The backbone of an exoskeleton's left shank joins knee drive, ankle drive, calf cuff and ankle bar. Sizes in mm down from the knee axis, front and rear of the middle.

- Knee reducer, outer side: 90 across, twelve M3 on an 84 circle. Shaft seal, inner side: 76 across.
- Stop pin of 8 at radius 55: from straight up to 105° rearward, 1° over. Back the rubber blocks at both ends (radius 50 to 60): 4° straight, 14° bent.
- Ankle drive, outer side: M4 at 67.5 and 87.5, 34 front and 33 rear; M3 at 236.5, 3 and 17 rear. Its gears, at 73.5 to 81.5, dip 5 in from 3 front to 23 rear, and graze this side 21 front.
- Ankle bar, inner side: 24 wide, M5 at 195 and 225. Its upper end, at 120, slides 60 up or down to set the leg's length.
- Cuff: M4 at 110 and 210, 18 either side. Liner: M3 at 56 (22 either side) and 160 (18).
- Load: 64 N m at the knee; up to 1,000 N along the ankle drive's screw, which lies 14 off the outer side. 40 a year.

The reducer, seal and drive must sit true to one another, so I mill the plate from 7075 and bore the reducer and seal seats in one set-up. It is 8 mm thick.

The round head has a 2 mm deep seat for the 90 mm reducer and a 76 mm bore for the seal. Two lugs reach out to 60 mm radius and back the rubber blocks. At 64 N m the stop pin pushes with 64 / 0.055 = 1,160 N.

Below the head, an opening 11 mm long lets the gears dip in. Strips of 12 and 14 mm remain beside it. The tail then narrows to 48 mm. Its weakest section is at the lower cuff screws, where 64 N m gives about 64,000 / 2,100 mm³ = 30 MPa. The ankle drive's 1,000 N, 18 mm from the plate's middle, also bends it flatwise with up to 18 N m, which adds at most 18,000 / 260 mm³ = 70 MPa. Together that is 100 MPa, about a fifth of the yield strength of 7075-T6.

A groove 24.5 mm wide and 2 mm deep on the inner face keeps the ankle bar straight, so its two screws only clamp it. The drive's M4 heads are sunk into the same face.

The model, in CadQuery:

```python
"""Shank plate left.

X runs down from the knee axis, Y to the rear and Z outward. The plate's inner face lies at Z = 18.
"""

import math
import cadquery as cq

KNEE_RANGE = (0, 105)
OVERRUN = 1  # the stops lie so many degrees beyond the ranges
CLEAR = {2: 2.4, 2.5: 2.9, 3: 3.4, 4: 4.5, 5: 5.5, 6: 6.6}
LEAD_IN = 0.4
PLATE_Z, PLATE_TOP, PLATE_R, LUG_R, LUG_SPAN = 18, 26, 50, 60, 18
STOP_R = 55
STOP_D = 8
BUFFER_SPAN = 14
LUG_ROOT = 3.5
KNEE_BUFFER_SPAN = 4  # the knee's extension lug stands 5 degrees past straight
SEAL_D = 76
REDUCER_Z = 24
REDUCER_D = 90
RING_PCD = 84
SHANK_LINER_SCREWS = [(56, 22), (56, -22), (160, -18), (160, 18)]
CALF_SCREWS = [(x, y) for x in (110, 210) for y in (18, -18)]
SCREW_Y = 10
GEAR_X = 72
FLOOR_X = 83
GEAR_END = 92
LID_FEET, CASE_FEET = [(67.5, -34), (67.5, 33)], [(87.5, -34), (87.5, 33)]
BLOCK_END = 240
BLOCK_SCREWS = [(236.5, SCREW_Y + y) for y in (7, -7)]
PLATE_REAR = 24
BAR_W = 24
BAR_FLOOR = 20
BAR_SCREWS = (195, 225)


def sin(degrees):
    return math.sin(math.radians(degrees))


def cos(degrees):
    return math.cos(math.radians(degrees))


def polar(r, degrees):
    return (r * cos(degrees), r * sin(degrees))


def ring_of(pcd, count, start=0):
    return [polar(pcd / 2, start + 360 * k / count) for k in range(count)]


RING_HOLES = ring_of(RING_PCD, 12, 15)


def level(z):
    return cq.Workplane("XY", origin=(0, 0, z))


def holes(points, d):
    """Round holes through the whole plate."""
    return level(PLATE_Z).pushPoints(points).circle(d / 2).extrude(PLATE_TOP - PLATE_Z)


def window(x, y, radius, top):
    """A pocket with rounded corners, from the inner face up to top."""
    return (
        level(PLATE_Z)
        .center(sum(x) / 2, sum(y) / 2)
        .rect(x[1] - x[0], y[1] - y[0])
        .extrude(top - PLATE_Z)
        .edges("|Z")
        .fillet(radius)
    )


def sector(inner, outer, start, end, height):
    middle = (start + end) / 2
    return (
        level(PLATE_Z)
        .moveTo(*polar(inner, start))
        .threePointArc(polar(inner, middle), polar(inner, end))
        .lineTo(*polar(outer, end))
        .threePointArc(polar(outer, middle), polar(outer, start))
        .close()
        .extrude(height)
    )


def stop_angles(swing):
    """Where the stop pin meets the two buffers."""
    pin = math.degrees(math.asin(STOP_D / 2 / STOP_R)) + OVERRUN
    return swing[0] - pin, swing[1] + pin


KNEE_STOPS = stop_angles([180 - a for a in reversed(KNEE_RANGE)])


def link_plate(tail, stops, spans, buffer=BUFFER_SPAN):
    """A plate that carries a drive: a round head, a tail, and two lugs that back the stop pin's buffers."""
    height = PLATE_TOP - PLATE_Z
    first, second = stops[0] - BUFFER_SPAN, stops[1] + buffer
    tips = [polar(LUG_R, a) for a in (first, second)]
    return (
        level(PLATE_Z)
        .circle(PLATE_R)
        .extrude(height)
        .union(level(PLATE_Z).polyline(tail).close().extrude(height))
        .union(sector(PLATE_R - 5, LUG_R, first - spans[0], first, height))
        .union(sector(PLATE_R - 5, LUG_R, second, second + spans[1], height))
        .edges("|Z")
        .filter(lambda e: all(math.dist((e.Center().x, e.Center().y), tip) > 0.01 for tip in tips))
        .fillet(LUG_ROOT)
    )


def reducer_seat():
    """The stepped bore for the reducer and its seal, with lead-ins."""
    seal_r, reducer_r = SEAL_D / 2, REDUCER_D / 2
    return (
        cq.Workplane("XZ")
        .polyline([
            (0, PLATE_Z),
            (seal_r + LEAD_IN, PLATE_Z),
            (seal_r, PLATE_Z + LEAD_IN),
            (seal_r, REDUCER_Z),
            (reducer_r, REDUCER_Z),
            (reducer_r, PLATE_TOP - LEAD_IN),
            (reducer_r + LEAD_IN, PLATE_TOP),
            (0, PLATE_TOP),
        ])
        .close()
        .revolve(360, (0, 0, 0), (0, 1, 0))
    )


def make_shank_plate():
    tail = [(0, -42), (98, -42), (118, -24), (BLOCK_END + 0.5, -24), (BLOCK_END + 0.5, PLATE_REAR), (GEAR_END + 2, PLATE_REAR), (GEAR_END + 2, 41), (0, 41)]
    feet = LID_FEET + CASE_FEET
    return (
        link_plate(tail, KNEE_STOPS, (45, LUG_SPAN), KNEE_BUFFER_SPAN)
        .cut(reducer_seat())
        .cut(holes(RING_HOLES, 3))
        .cut(window((57, 260), (-BAR_W / 2 - 0.25, BAR_W / 2 + 0.25), 4, BAR_FLOOR))  # guides the ankle bar
        .cut(window((GEAR_X, FLOOR_X), (-30, 27), 3.5, PLATE_TOP))  # room for the gears
        .cut(holes(feet, CLEAR[4]))
        .cut(level(PLATE_Z).pushPoints(feet).circle(7.5 / 2).extrude(4))
        .cut(holes(SHANK_LINER_SCREWS + BLOCK_SCREWS, 3))
        .cut(holes(CALF_SCREWS, 4))
        .cut(holes([(x, 0) for x in BAR_SCREWS], 5))
    )


result = make_shank_plate()
```
